A dispensing pump needs a part, 3,000 a year, that holds its glass cylinder on the valve block and carries the motor. From the block's top face and the pump's axis: the glass, 24 mm across and 46 mm long, stands 0.4 mm up, which sets its O-ring's squeeze; an M34 × 1.5 nut, slipped on from above, presses at 3.5 mm with a 29.8 mm bore; a 10 mm hub rises to 47.8 mm; two guide rods with 7.5 mm long M3 studs stand at 56.5 mm, 11 mm either side, where a crosshead lands, and together pull up with 84 N in a stall. Housing bosses clamp it 3.5 mm before and 11.6 mm behind the axis, with 2.9 mm screws at 53 mm, 6.3 mm either side; a circuit board lies 10 mm behind, screwed at 55.5 mm, and the piston must show in front.

The hard demand is a precise glass seat in a part that otherwise just carries fixings. Glass-filled PBT is moulded to form sleeve, lugs and bosses together, and 3,000 a year pays for the mould. The foot and the glass's shoulder are then milled in one set-up, 46.4 mm apart, because that distance less the 46 mm glass is the 0.4 mm gap.

A 32 mm flange, 3.5 mm thick, lies under the nut. Everything above it stays within 29.5 mm, so that the nut can pass. The bore is 24.3 mm, and a 10.8 mm hole in the deck lets the hub through.

Each rod screws into a boss tapped 8.2 mm deep. With about 6 mm engaged, half the pull gives 42 / (π × 3 × 6) = 0.7 MPa. The lugs are 15.1 mm deep, to fill the space between the housing's bosses, and a 19 × 30 mm opening shows the piston.

CAD program (build123d, mm):

```python
"""Frame. Its foot and the glass's seat are cut in one set-up, as they set the squeeze of the cylinder seal."""

from math import radians, tan
from build123d import *

DRAFT = 0.6
CLEAR_D = 3.2
GLASS_L = 46
GLASS_Z = 0.4
GLASS_SEAT_D = 24.3
HUB_D = 10
FLANGE_R, FLANGE_T, DECK_R, DECK_Z, LUG_TOP, LUG_FRONT, LUG_BACK = 16, 3.5, 14.2, 48.8, 56.5, -3.5, 11.6
SIGHT_W, SIGHT_H, SIGHT_Z = 19, 30, 29
ROD_X = 11
HEAD_BOARD_Y = 10
BOARD_SCREW_Z = 55.5
BOARD_PILOT_D = 1.8
HOUSING_SCREWS = [(6.3, 53, LUG_FRONT, 13.2), (9, 137, 0, 16)]  # x, z, y of the front boss, y of the head
DOWN = (Align.CENTER, Align.CENTER, Align.MAX)
CUT, KEEP = Mode.SUBTRACT, Mode.INTERSECT
FRAME_TAP = (3, 0.5, 9.1, 8.2)


def turned(*profile):
    """A solid of revolution about z."""
    with BuildPart() as p:
        with BuildSketch(Plane.XZ):
            Polygon(*profile, align=None)
        revolve(axis=Axis.Z)
    return p.part


def ring(bore, d, z0, z1):
    return turned((bore / 2, z0), (d / 2, z0), (d / 2, z1), (bore / 2, z1))


def spindle(outline, *grooves):
    with BuildPart() as p:
        add(turned((0, outline[0][1]), *outline, (0, outline[-1][1])))
        for r, z0, z1 in grooves:
            add(ring(2 * r, 50, z0, z1), mode=CUT)
    return p.part


def port(d, pitch, depth, tapped):
    """A flat-bottomed tapped hole, down from z = 0."""
    return spindle([((d - pitch) / 2, -depth), ((d - pitch) / 2, -tapped), (d / 2, -tapped), (d / 2, 0)])


def pin(d, length, draft=DRAFT):
    """A boss or core pin: d at z = 0, and wider toward z = length."""
    return spindle([(d / 2, 0), (d / 2 + abs(length) * tan(radians(draft)), length)])


def slab(w, h, r, z0, z1, draft=1.0):
    """A rounded block: w x h at z0, and wider toward z1."""
    grow = abs(z1 - z0) * tan(radians(draft))
    with BuildPart() as p:
        for z, g in ((z0, 0), (z1, grow)):
            with BuildSketch(Plane.XY.offset(z)):
                RectangleRounded(w + 2 * g, h + 2 * g, r + g)
        loft(ruled=True)
    return p.part


def rearward(x, y, z):
    """A place whose z points to the pump's rear, and whose y points up."""
    return Plane((x, y, z), x_dir=(-1, 0, 0), z_dir=(0, 1, 0)).location


def frame_openings():
    """The sight opening and the holes for the housing's screws."""
    x, z, *_ = HOUSING_SCREWS[0]
    with BuildPart() as p:
        with Locations(rearward(0, 0, SIGHT_Z)):
            add(slab(SIGHT_W, SIGHT_H, 3, -5, -40))
        with Locations(rearward(-x, LUG_BACK, z), rearward(x, LUG_BACK, z)):
            add(pin(CLEAR_D, LUG_FRONT - LUG_BACK - 1))
    return p.part


def frame_moulding(foot, shoulder):
    """foot and shoulder: r and z at the two ends of the glass's seat."""
    with BuildPart() as p:
        add(turned(foot, (FLANGE_R, foot[1]), (FLANGE_R - 0.05, FLANGE_T), (14.75, FLANGE_T), (DECK_R, DECK_Z), (HUB_D / 2 + 0.4, DECK_Z), (HUB_D / 2 + 0.4, shoulder[1]), shoulder))
        with BuildSketch(Plane.XY.offset(DECK_Z)):  # lugs for the housing; the board's foot stands between them
            with Locations((0, (LUG_BACK + LUG_FRONT) / 2)), GridLocations(2 * HOUSING_SCREWS[0][0], 0, 2, 1):
                Rectangle(5.4, LUG_BACK - LUG_FRONT)
            Circle(DECK_R - 0.05, mode=KEEP)
        extrude(amount=LUG_TOP - DECK_Z - 0.4, taper=DRAFT)
        for z, size in ((DECK_Z, (4.9, 4.4)), (BOARD_SCREW_Z + 2.5, (4.6, 4.25))):  # post for the board's screw
            with BuildSketch(Pos(0, HEAD_BOARD_Y, z)):
                Rectangle(*size, align=(Align.CENTER, Align.MAX))
        loft(ruled=True)
        with Locations((-ROD_X, 0, LUG_TOP), (ROD_X, 0, LUG_TOP)):
            add(pin(6.1, DECK_Z - LUG_TOP))
        add(frame_openings(), mode=CUT)
    return p.part


with BuildPart() as p:
    add(frame_moulding((GLASS_SEAT_D / 2, 0), (GLASS_SEAT_D / 2, GLASS_Z + GLASS_L)))
    with Locations((-ROD_X, 0, LUG_TOP), (ROD_X, 0, LUG_TOP)):
        add(port(*FRAME_TAP), mode=CUT)
    with Locations(rearward(0, HEAD_BOARD_Y, BOARD_SCREW_Z)):
        Cylinder(BOARD_PILOT_D / 2, 5, align=DOWN, mode=CUT)

result = p.part
```
